- Closes the rod end of a pneumatic cylinder and joins it to a clamp's housing. 300 a year.
- Datum: the rod's axis.
- Cylinder side: tube of 40 mm bore, 45 mm outside, sealed by a 37.5 × 1.5 O-ring.
- Housing side: flat face with a 26 mm bore, 7.7 mm deep, that centres the cylinder.
- Four M6 tie rods on a 38 mm square pass through.
- Rod: 14 mm, guided by a bronze bush 14 × 20 × 10 and sealed by a ring 14 × 20 × 4.8. Both go in from the housing side.
- Air: a G1/8 regulator screws in from above, and feeds the space in front of the piston.
- Pressure: 8 bar, or 880 N on this cap.
- A mounting beam lies 44 mm below the axis.
- Spatter and splashed water.

Three things must share one axis: the tube's spigot, the housing's pilot and the rod's gland. The block is milled square first, with port and airways, and then turned on those diameters. 6061-T6 is ample for 880 N, and hard anodising protects it.

The body is 50 × 58 × 15 mm. Fifteen leaves 2.6 mm either side of the G1/8 thread, and the extra height gives the port depth above the gland. The 39.9 mm spigot has a groove with a 37.6 mm root, so the 1.5 mm O-ring is squeezed to 1.2 mm.

The gland is 20 mm wide and 18 mm deep from the pilot's end: 5 mm for the seal, 10 mm for the bush and 3 mm spare. A 14.5 mm hole lets the rod through the wall behind.

Air can't cross the gland, so a 4 mm drilling drops from the port and meets another, 15 mm above the axis, which leaves at least 2.2 mm of wall to the gland.

The part in FreeCAD (millimetres):

```python
"""Front cap. The rod's axis is z, with the tube's end on z = 0 and the cylinder toward +z; x is up."""

import math

import FreeCAD as App
import Part
from FreeCAD import Vector

# ways into the part, as turns of a tool that points along -z
XM = App.Rotation(Vector(1, 0, 1), 180)
ZP = App.Rotation(Vector(1, 0, 0), 180)
ZM = App.Rotation()
SIDES = (-1, 1)  # either side of the axis
PITCH = {2.5: 0.45, 3: 0.5, 4: 0.7, 5: 0.8, 6: 1, 8: 1.25, 10: 1.5}  # ISO 261 coarse
CLEAR = {3: 3.4, 4: 4.5, 5: 5.5, 6: 6.6, 8: 9}  # ISO 273 medium
G18, G18_PITCH, G18_CORE = 9.728, 0.907, 8.8  # ISO 228 G1/8
LEAD = 0.5  # lead-in at the mouth of a hole
POINT = 140  # carbide drills
SLIP = 0.06  # play of pilots and sliding seats
PILOT_D, PILOT_L = 26, 4
CAP_T, CAP_W, CAP_H, TIE_SQUARE = 15, 50, 58, 38  # tie rods as ISO 15552, size 40
SPIGOT_D, SPIGOT_L, SPIGOT_GROOVE_D, SPIGOT_GROOVE_W, SPIGOT_LAND = 39.9, 4, 37.6, 2, 1
ROD_HOLE = 14.5
GLAND_D, ROD_BUSH_IN, ROD_BUSH_L, ROD_SEAL_L = 20, 3, 10, 5
PORT_DEPTH = 7
AIRWAY = 4
AIRWAY_Z = 15


class Holes:
    """Like holes: their mouths, the way in, the finished diameter and its depth."""

    def __init__(
        self,
        spots,
        way,
        d,
        depth,
        kind="drill",  # drill, flat (bottomed), ream or tap
        through=False,
        sink=None,  # counterbore: diameter, depth
        lead=LEAD,
        pitch=None,
    ):
        self.spots = spots
        self.way = way
        self.d = d
        self.depth = depth
        self.kind = kind
        self.through = through
        self.sink = sink
        self.lead = lead
        self.pitch = pitch

    @property
    def thread_pitch(self):
        return self.pitch or PITCH[self.d]

    @property
    def core(self):
        """The drill."""
        if self.kind == "tap":
            return G18_CORE if self.d == G18 else round(self.d - self.thread_pitch + 0.001, 1)
        return round(self.d - 0.2, 1) if self.kind == "ream" else self.d

    @property
    def drilled(self):
        """How deep the drill's full diameter goes."""
        if self.through or self.kind in ("drill", "flat"):
            return self.depth
        return self.depth + (1 if self.kind == "ream" else round(2 * self.thread_pitch, 1))


def revolved(corners):
    """The solid that a profile through corners (r, z) makes round z."""
    points = [Vector(r, 0, z) for r, z in corners]
    face = Part.Face(Part.makePolygon(points + points[:1]))
    return face.revolve(Vector(0, 0, 0), Vector(0, 0, 1), 360)


def cut_holes(part, table):
    """Cuts each set of holes into the part."""
    for h in table:
        mouth = (h.sink[0] if h.sink else h.d) / 2
        rim = [(0, 0.3), (mouth + h.lead + 0.3 * bool(h.lead), 0.3), (mouth, -h.lead)]
        if h.sink:
            rim += [(mouth, -h.sink[1]), (h.d / 2, -h.sink[1])]
        if h.through:
            rim += [(h.d / 2, -h.depth - 0.3), (0, -h.depth - 0.3)]
        else:
            point = 0 if h.kind == "flat" else h.core / 2 / math.tan(math.radians(POINT / 2))
            rim += [(h.d / 2, -h.depth)]
            if h.core < h.d:
                rim += [(h.core / 2, -h.depth), (h.core / 2, -h.drilled)]
            rim += [(0, -h.drilled - point)]
        tool = revolved(rim)
        part = part.cut([tool.transformed(App.Placement(Vector(*spot), h.way).toMatrix()) for spot in h.spots])
    return part


TIE_RODS = [(a * TIE_SQUARE / 2, b * TIE_SQUARE / 2) for a in SIDES for b in SIDES]


def groove(part, root, start, width):
    """Cuts a groove round z into the part."""
    return part.cut(revolved([(root / 2, start), (root, start), (root, start + width), (root / 2, start + width)]))


SPIGOT_PROFILE = [(0, 0), (SPIGOT_D / 2, 0), (SPIGOT_D / 2, SPIGOT_L - 0.5), (SPIGOT_D / 2 - 0.5, SPIGOT_L), (0, SPIGOT_L)]
PILOT_R, PILOT_END = (PILOT_D - SLIP) / 2, -CAP_T - PILOT_L
PILOT_PROFILE = [(0, PILOT_END), (PILOT_R - LEAD, PILOT_END), (PILOT_R, PILOT_END + LEAD), (PILOT_R, -CAP_T), (0, -CAP_T)]
PORT = Holes([(CAP_H / 2, 0, -CAP_T / 2)], XM, G18, PORT_DEPTH, "tap", lead=0.3, pitch=G18_PITCH)
AIRWAYS = [  # from the port to the spigot's face, outside the gland
    PORT,
    Holes(PORT.spots, XM, AIRWAY, CAP_H / 2 - AIRWAY_Z + AIRWAY / 2, lead=0),
    Holes([(AIRWAY_Z, 0, SPIGOT_L)], ZM, AIRWAY, SPIGOT_L + CAP_T / 2, lead=0.3),
]
FRONT_CAP_HOLES = [
    Holes([(b, a, -CAP_T) for a, b in TIE_RODS], ZP, CLEAR[6], CAP_T, through=True, lead=0.3),
    Holes([(0, 0, PILOT_END)], ZP, GLAND_D, ROD_BUSH_IN + ROD_BUSH_L + ROD_SEAL_L, "flat"),
    Holes([(0, 0, SPIGOT_L)], ZM, ROD_HOLE, CAP_T + SPIGOT_L + PILOT_L, through=True),
    *AIRWAYS,
]

cap = Part.makeBox(CAP_H, CAP_W, CAP_T, Vector(-CAP_H / 2, -CAP_W / 2, -CAP_T))
cap = cap.fuse(revolved(SPIGOT_PROFILE)).removeSplitter()
cap = groove(cap, SPIGOT_GROOVE_D, SPIGOT_LAND, SPIGOT_GROOVE_W)
cap = cap.fuse(revolved(PILOT_PROFILE)).removeSplitter()
cap = cut_holes(cap, FRONT_CAP_HOLES)

result = cap.removeSplitter()
Part.show(result)
```
